The drives and the circuit board in a service robot's torso give off heat behind a back cover, and this piece is the cover's left half. Counted from the waist axis at worktop height, x to the robot's left, y backward and z up, it is glued to its mirror image at x = 0 and screwed through a 3 mm side plate at x = 152 by M3 × 8 screws at (y, z) = (84, 256) and (84, 350); the shoulder cover ends at y = 52, the belly's top edge is at z = 226, a round neck opening of 116 mm diameter is kept free above z = 434, and leads inside reach back to y = 70. Warm air must get out through it, it carries no load but knocks, and 20 are made a year.

Air outlets, screw points and a curved skin in one piece, twenty times a year, point to printed PA12, painted after the halves are glued.

The skin is 3 mm thick and bulges to about y = 107, so the leads have ample room. It starts 0.6 mm from the shoulder cover and 0.6 mm above the belly, an even seam that keeps painted edges from rubbing.

Seven level slots, 88 × 5 mm, let the heat out: about 3,050 mm² in this half. They begin at x = 12, clear of the 4 mm rib that gives the glue joint its 10 mm depth, and 9 mm bars between them keep the skin stiff.

Two lugs at the side, 11 mm thick, hold M3 heat-set inserts for the screws; the 3 mm wall alone could not.

The part in build123d (millimetres):

```python
"""Left back."""

import math
from collections import namedtuple
from functools import cache
from build123d import *

PITCH = {2: 0.4, 2.5: 0.45, 3: 0.5, 4: 0.7, 5: 0.8, 6: 1, 10: 1.5, 12: 1.75, 25: 1.5}
INSERT_D, INSERT_L = 4, 5  # M3 heat-set insert
SEAM = 0.6
BOSS = 9
CREASE_X, FLANK_X, WAISTLINE, YOKE_BACK = 136, 152, 226, 52
JOINT_RIB, JOINT_RIB_DEEP = 4, 10  # the trunk's shells are printed in halves, then glued, filled and painted as one
TRUNK = {  # at each x, (y, z) up the front, over the top and down the back
    0: ([(-94, 40), (-152, 100), (-180, 160), (-193, 250), (-171, 337), (-161, 396)], [(-120, 426), (-60, 448), (0, 457), (50, 452), (80, 432)], [(102, 350), (107, 250), (100, 170)]),
    70: ([(-90, 40), (-148, 100), (-177, 160), (-190, 250), (-168, 337), (-159, 395)], [(-118, 423), (-60, 445), (0, 454), (50, 448), (80, 427)], [(102, 350), (107, 250), (100, 170)]),
    CREASE_X: ([(-80, 40), (-138, 100), (-168, 160), (-181, 250), (-159, 337), (-153, 392)], [(-112, 410), (-60, 427), (0, 433), (50, 426), (80, 402)], [(101, 345), (106, 250), (99, 170)]),
    FLANK_X: ([(-66, 40), (-104, 100), (-122, 160), (-130, 250), (-128, 330), (-118, 378)], [(-92, 402), (-50, 420), (0, 426), (48, 419), (78, 395)], [(100, 340), (104, 250), (97, 170)]),
}
NECK_HOLE = 116
NECK_RIM_Z = 434
BACK_INSERTS = [(84, 256), (84, 350)]
X, Y, Z = Vector(1, 0, 0), Vector(0, 1, 0), Vector(0, 0, 1)
FAR = 800
CUT, KEEP = Mode.SUBTRACT, Mode.INTERSECT


def rounded(u0, u1, v0, v1, r):
    return [(u0, v0, r), (u1, v0, r), (u1, v1, r), (u0, v1, r)]


def across(axis, at):
    """The plane square to "x" (its points are y, z), "y" (x, z) or "z" (x, y)."""
    return {"x": Plane.YZ.offset(at), "y": Plane.XZ.offset(-at), "z": Plane.XY.offset(at)}[axis]


def outline(points, plane=Plane.XY):
    """A face through corners (u, v) or (u, v, radius)."""
    face = Face(Wire.make_polygon([p[:2] for p in points]))
    for u, v, r in (p for p in points if len(p) > 2):
        face = face.fillet_2d(r, [face.vertices().sort_by_distance((u, v, 0))[0]])
    return plane * face


def prism(points, axis, low, high):
    return Solid.extrude(outline(points, across(axis, low)), {"x": X, "y": Y, "z": Z}[axis] * (high - low))


def block(x0, x1, y0, y1, z0, z1):
    (x0, x1), (y0, y1), (z0, z1) = sorted((x0, x1)), sorted((y0, y1)), sorted((z0, z1))
    return Solid.make_box(x1 - x0, y1 - y0, z1 - z0, Plane((x0, y0, z0)))


def rod(at, along, d, length):
    return Solid.make_cylinder(d / 2, length, Plane(at, z_dir=along))


def half_section(points):
    """(radius, height) corners, to be revolved about z."""
    return outline(points, Plane.XZ)


Bore = namedtuple("Bore", "at along d depth kind blind head", defaults=("plain", False, None))


def insert_hole(at, along):
    return Bore(at, along, INSERT_D, INSERT_L + 2.5)


def drilling(bore):
    """Diameter and full depth of the drill that opens a hole."""
    if bore.kind == "tap":
        return round(bore.d - PITCH[bore.d] + 0.001, 2 if bore.d < 3 else 1), bore.depth + 2.5 * PITCH[bore.d] * bore.blind
    if bore.kind == "ream":
        return round(bore.d - 0.2, 1), bore.depth + 0.55 * bore.blind
    return bore.d, bore.depth


def holes(bores):
    """What these holes take away; a blind one ends in the drill's point."""
    solids = []
    for bore in bores:
        core, deep = drilling(bore)
        mouth = [(0, 0), (bore.head[0] / 2, 0), (bore.head[0] / 2, bore.head[1]), (bore.d / 2, bore.head[1])] if bore.head else [(0, 0), (bore.d / 2, 0)]
        run_out = [(core / 2, bore.depth), (core / 2, deep)] if deep > bore.depth else []
        section = half_section([*mouth, (bore.d / 2, bore.depth), *run_out, (0, deep + 0.3 * core * bore.blind)])
        solids.append(Plane(bore.at, z_dir=bore.along) * Solid.revolve(section, 360, Axis.Z))
    return solids


def trunk_ring(x, runs):
    front, top, back = [[Vector(x, *p) for p in run] for run in runs]
    spline = lambda points: Edge.make_spline(points, parameters=list(range(len(points))))
    return Wire([spline(front), spline([front[-1], *top]), spline([top[-1], *back]), Edge.make_line(back[-1], front[0])])


def inset(runs, wall, front_wall):
    """The same ring, moved inward."""
    points = [Vector(*p) for run in runs for p in run]
    moved = []
    for k, point in enumerate(points):
        normals = [(b - a).normalized().cross(Z) for a, b in ((points[max(k - 1, 0)], point), (point, points[min(k + 1, len(points) - 1)])) if a != b]
        mitre = (normals[0] + normals[-1]) / (1 + normals[0].dot(normals[-1]))
        moved.append(tuple(point + mitre * wall + X * (front_wall - wall) * (k < len(runs[0])))[:2])
    front, top = len(runs[0]), len(runs[0]) + len(runs[1])
    return moved[:front], moved[front:top], moved[top:]


@cache
def trunk(wall=0.0):
    """The body of yoke, chest and back, with a facet down each side; with a wall, the room inside it."""
    rings = dict(TRUNK)
    if wall:
        rings = {x - wall * (x == CREASE_X) + (x == FLANK_X): inset(runs, wall, 4 * wall if x == FLANK_X else wall) for x, runs in TRUNK.items()}
    middle, side, crease, flank = rings
    body = Solid.make_loft([trunk_ring(x, rings[abs(x)]) for x in (-crease, -side, middle, side, crease)])
    return body.fuse(*(Solid.make_loft([trunk_ring(way * x, rings[x]) for x in (crease, flank)], True) for way in (1, -1)))


def trunk_room(inserts, *more):
    """The room inside a shell's left half, less the rib along its glued joint and a lug for each insert."""
    kept = [block(-FAR, JOINT_RIB, -FAR, FAR, 0, FAR).cut(Solid.extrude(Face(trunk_ring(-1, inset(TRUNK[0], JOINT_RIB_DEEP, JOINT_RIB_DEEP))), X * (JOINT_RIB + 2)))]
    for y, z in inserts:
        reach = Vector(0, y, z) + (Y * math.copysign(1, y) if z < 380 else Z) * 70
        kept.append(prism(rounded(min(y, reach.Y) - BOSS / 2, max(y, reach.Y) + BOSS / 2, min(z, reach.Z) - BOSS / 2, max(z, reach.Z) + BOSS / 2, 3), "x", FLANK_X - 11, FLANK_X + 5))
    mouth = Solid.extrude(Face(trunk_ring(FLANK_X - 3, inset(TRUNK[FLANK_X], 4, 7))), X * 5)  # blunts the facet's inner edge
    return trunk(3).fuse(mouth).cut(*kept, *more)


def trunk_inserts(points):
    return [insert_hole((FLANK_X, y, z), -X) for y, z in points]


@cache
def make_left_back():
    with BuildPart() as cover:
        add(trunk())
        add(block(0, FAR, YOKE_BACK + SEAM, FAR, WAISTLINE + SEAM, FAR), mode=KEEP)
        add([trunk_room(BACK_INSERTS), rod((0, 0, NECK_RIM_Z), Z, NECK_HOLE, 40)], mode=CUT)
        add([prism(rounded(12, 100, z, z + 5, 2), "y", 80, FAR) for z in range(260, 350, 14)], mode=CUT)  # vents
        add(holes(trunk_inserts(BACK_INSERTS)), mode=CUT)
    return cover.part


result = make_left_back()
```
